At the foot of each drone leg, a joint connects the leg to the skid. It is made of two equal halves, and you design the half. With four legs we need 12,000 a year.

Take the crossing of the two tube axes as datum. The skid is an 18 mm aluminium tube that runs through, with a 3.4 mm hole across it at the datum, square to the plane of both axes. The leg is an 18 mm carbon tube at right angles to it; its end stands 9 mm from the datum. The leg must not be drilled.

A foam cushion on the skid begins 31 mm to one side of the datum. The ground is 19 mm below. In a hard landing each leg takes 255 N upward while standing 20° from upright. The joint lives in mud, stubble and fertiliser.

The leg may only be gripped, while the skid can be pinned. I mould the half in PA6-GF30, which does not corrode, and part the mould at the split face. Both bores are then open half-rounds that need no cores.

Each half stops 0.25 mm short of the common plane. The 0.5 mm gap lets the screws pinch the tubes.

One M3 screw passes through the skid's hole, so the skid can neither slide nor turn. Two more sit in ears 38 mm up the leg, 16.5 mm either side, and clamp the carbon tube without a hole. The socket reaches 44 mm up, which gives the leg 35 mm of grip.

Walls are 2.5 mm round the skid, 1.4 mm under its screw's head, and 2.3 mm round the leg. The ears reach 22 mm along the skid and clear the cushion. The half is symmetrical about the leg, so the same moulding turned over makes the other side.

CAD program (FreeCAD, mm):

```python
"""Tee half. x runs along the skid, y up the leg."""

import math

import FreeCAD as App
import Part
from FreeCAD import Vector

SIDES = (1, -1)
CLEAR = {3: 3.4, 4: 4.5, 5: 5.5, 6: 6.6}
DRAFT = 1.0
LEG_D = 18
SPLIT, EAR_T, EAR_AT, EAR_W = 0.25, 4.75, 16.5, 11
TEE_D, TEE_RUN, TEE_H, TEE_EAR_AT, TEE_SPOT = 23, 36, 44, 38, 10.4

X, Y, Z = Vector(1, 0, 0), Vector(0, 1, 0), Vector(0, 0, 1)
LEAN = math.tan(math.radians(DRAFT))


def drafted(length, width, height, z=0):
    """A bar along x, centred, whose long sides lean in by the draft."""
    x, low, high = -length / 2, width / 2, width / 2 - height * LEAN
    points = [
        Vector(x, -low, z),
        Vector(x, low, z),
        Vector(x, high, z + height),
        Vector(x, -high, z + height),
    ]
    return Part.Face(Part.makePolygon(points + points[:1])).extrude(X * length)


# The round pieces point backwards, which puts their seams below the split
skid = Part.makeCylinder(TEE_D / 2, 2 * TEE_RUN, X * TEE_RUN, -X)
skid = skid.common(drafted(2 * TEE_D, TEE_RUN, TEE_D).rotated(Vector(), Z, 90))
leg = Part.makeCylinder(TEE_D / 2 - 0.2, TEE_H + 1, Y * (TEE_H + 1), -Y)

ears = drafted(2 * EAR_AT, EAR_W, EAR_T)
for x in SIDES:
    end = Part.makeCone(EAR_W / 2, EAR_W / 2 - EAR_T * LEAN, EAR_T, Vector(), Z, 180)
    ears = ears.fuse(end.rotated(Vector(), Z, -90 * x).translated(X * (x * EAR_AT)))
ears = ears.removeSplitter().translated(Y * TEE_EAR_AT)

tee = skid.fuse(leg).fuse(ears).removeSplitter()
tee = tee.common(drafted(2 * TEE_H, 2 * TEE_H, TEE_D, SPLIT))

tee = tee.cut(Part.makeCylinder(4.6, 2, Z * TEE_SPOT))
for x, y in [(0, 0)] + [(x * EAR_AT, TEE_EAR_AT) for x in SIDES]:
    tee = tee.cut(Part.makeCylinder(CLEAR[3] / 2, TEE_D, Vector(x, y, 0)))
tee = tee.cut(Part.makeCylinder(LEG_D / 2, 2 * TEE_RUN, X * TEE_RUN, -X))
tee = tee.cut(Part.makeCylinder(LEG_D / 2, 2 * TEE_H, Y * (0.5 + 2 * TEE_H), -Y))

result = tee.removeSplitter()
Part.show(result)
```
